A door closer's forearm pulls on the head of the door frame through an upright pin. This part holds the pin and is screwed to the frame's flat face.

- Pin: 9.88 mm shank, 13 mm head, and a 6 mm tail to be riveted over. Its axis is 12 mm from the frame.
- Round the pin turns the forearm's eye, 11.6 mm high and 8.7 mm in outside radius, through about 110 degrees.
- Two 5 mm countersunk wood screws.
- To change the closing power, the fitter must be able to move the pin 12 mm along the frame using the same two screw holes.
- Load: 610 N towards the frame, 120 N away from it.
- 200,000 a year, in plain view.

Holding the pin above and below the eye keeps it upright, so the shoe is a channel with two ears. DC01 strip, 2 mm thick, is notched and formed in a progressive die, and the holes are drilled after bending so that they line up.

The channel is 16 mm high, which leaves 12 mm between the ears and 0.4 mm of play for the eye. Its back is 10 mm behind the pin's axis, so the eye clears it by 1.3 mm.

The pin sits 6 mm off the middle of the 57 mm length, while the screw holes, 46 mm apart, are centred. Turned end for end on the same holes, the shoe moves the pin by 12 mm.

One ear has a 10 mm hole that lets the shank through. The other has 6.1 mm for the tail, so the shank's shoulder rests on it. The ears taper to a rounded point round the pin.

CAD program (CadQuery, mm):

```python
"""Shoe. Back on z = 0. The pin is off centre, so turning the shoe round changes the closing power."""

import cadquery as cq

SCREW_HOLE = 5.5
SINTERED_BUSH_BORE = 10
TAIL_HOLE = 6.1
SHOE_L = 57
SHOE_H = 16
SHOE_T = 2
SHOE_BEND = 1.5
EAR_END, EAR_TOP, EAR_R, SHOE_PIN_X, SHOE_PIN_H, SHOE_HOLES, SHOE_SINK = 7.5, 21.5, 10, 6, 12, 46, 7.9
UP = (True, True, False)


def ear():
    return (
        cq.Workplane("XZ", origin=(0, SHOE_H, 0))
        .polyline([
            (-SHOE_L / 2, 0),
            (SHOE_L / 2, 0),
            (SHOE_L / 2, EAR_END),
            (SHOE_PIN_X + 1, EAR_TOP),
            (-SHOE_L / 2, EAR_END),
        ])
        .close()
        .extrude(2 * SHOE_H)
        .edges("|Y")
        .edges(">>Z[-2]")
        .fillet(SHOE_T / 2)
        .edges("|Y")
        .edges(">Z")
        .fillet(EAR_R)
    )


def block(inset):
    return (
        cq.Workplane("XY", origin=(0, 0, inset))
        .box(SHOE_L, SHOE_H - 2 * inset, EAR_TOP, centered=UP)
        .edges("|X and <Z")
        .fillet(SHOE_BEND + SHOE_T - inset)
    )


pin = cq.Workplane("XZ", origin=(SHOE_PIN_X, 0, SHOE_PIN_H))

shoe = (
    block(0)
    .cut(block(SHOE_T))
    .intersect(ear())
    .cut(pin.circle(TAIL_HOLE / 2).extrude(SHOE_H))
    .cut(pin.circle(SINTERED_BUSH_BORE / 2).extrude(-SHOE_H))
    .copyWorkplane(cq.Workplane("XY", origin=(0, 0, SHOE_T)))
    .pushPoints([(-SHOE_HOLES / 2, 0), (SHOE_HOLES / 2, 0)])
    .cskHole(SCREW_HOLE, SHOE_SINK, 90)
)

result = shoe
```
